When a sliding carriage brings a wafer out to a loader, something on it must press the loader's switch. The part hangs from the carriage's flat underside, z = 0, on two M2.5 threads at x = 7 and 19.5 mm, y = 0. The carriage extends from x = 0 to 31 mm here, and its side edge is at y = −3 mm. The switch is met end-on at x = 78.5 mm, y = 0, about 3 mm below the underside. A loader fork passes just above z = 0 beyond the carriage. When the carriage returns, it runs over a plate 9 mm below its underside, so screw heads must clear that too. Pressing takes a few newtons, but a hand may knock the tip with 50 N from any side. Annual quantity: 100.

The knock decides the section, since pressing the switch only pushes the finger along its length. I mill it from 6061-T6, 6.5 mm thick, with a tongue 6 mm wide.

The root is 12 mm wide and 26 mm long, which leaves 7.55 mm of metal beside the two screw holes toward +y, but only 1.55 mm on the other side. It widens only toward +y, under the carriage, because the carriage ends at y = −3 mm. The thin side is enough: a sideways 50 N at the tip puts at most 50 × 71.5 / 12.5 = 286 N on a screw, or about 18 MPa where it bears on 2.5 × 6.5 mm of the hole. From there the tongue runs 52.5 mm to its tip. A sideways 50 N gives 2,625 N·mm on 39 mm³, or 67 MPa, far below the alloy's yield of about 240 MPa. A 3.5 mm radius eases the step where the tongue begins.

The flat top lies at z = 0, so the fork passes over it. Underneath, 2.5 mm remains to the plate, and low button heads still leave about 1 mm.

CAD program (build123d, mm):

```python
"""Finger."""

from build123d import *

def grid(xs, ys):
    return [(x, y) for x in xs for y in ys]


def both(size, middle=0):
    return (middle - size, middle + size)


def frame(x0, x1, y0, y1, radius=0):
    return [(x0, y0, radius), (x1, y0, radius), (x1, y1, radius), (x0, y1, radius)]


CLEAR = {2: 2.4, 2.5: 2.9, 3: 3.4, 4: 4.5}
FINGER_L = 78.5
FINGER_W = 6
FINGER_T = 6.5
FINGER_SCREWS = grid((7, 19.5), [0])
FINGER = frame(0, FINGER_L, *both(FINGER_W / 2))[:3] + [(26, FINGER_W / 2, 3.5), (26, 9, 1), (0, 9, 1)]  # the wide root


def rounded(corners):
    """A face from its corners: x, y, radius."""
    with BuildSketch() as face:
        Polygon(*[c[:2] for c in corners], align=None)
        for x, y, radius in corners:
            if radius:
                fillet(face.vertices().sort_by_distance((x, y, 0))[0], radius)
    return face.sketch


with BuildPart() as finger:
    extrude(rounded(FINGER), -FINGER_T)
    with Locations(FINGER_SCREWS):
        Hole(CLEAR[2.5] / 2)

result = finger.part
```
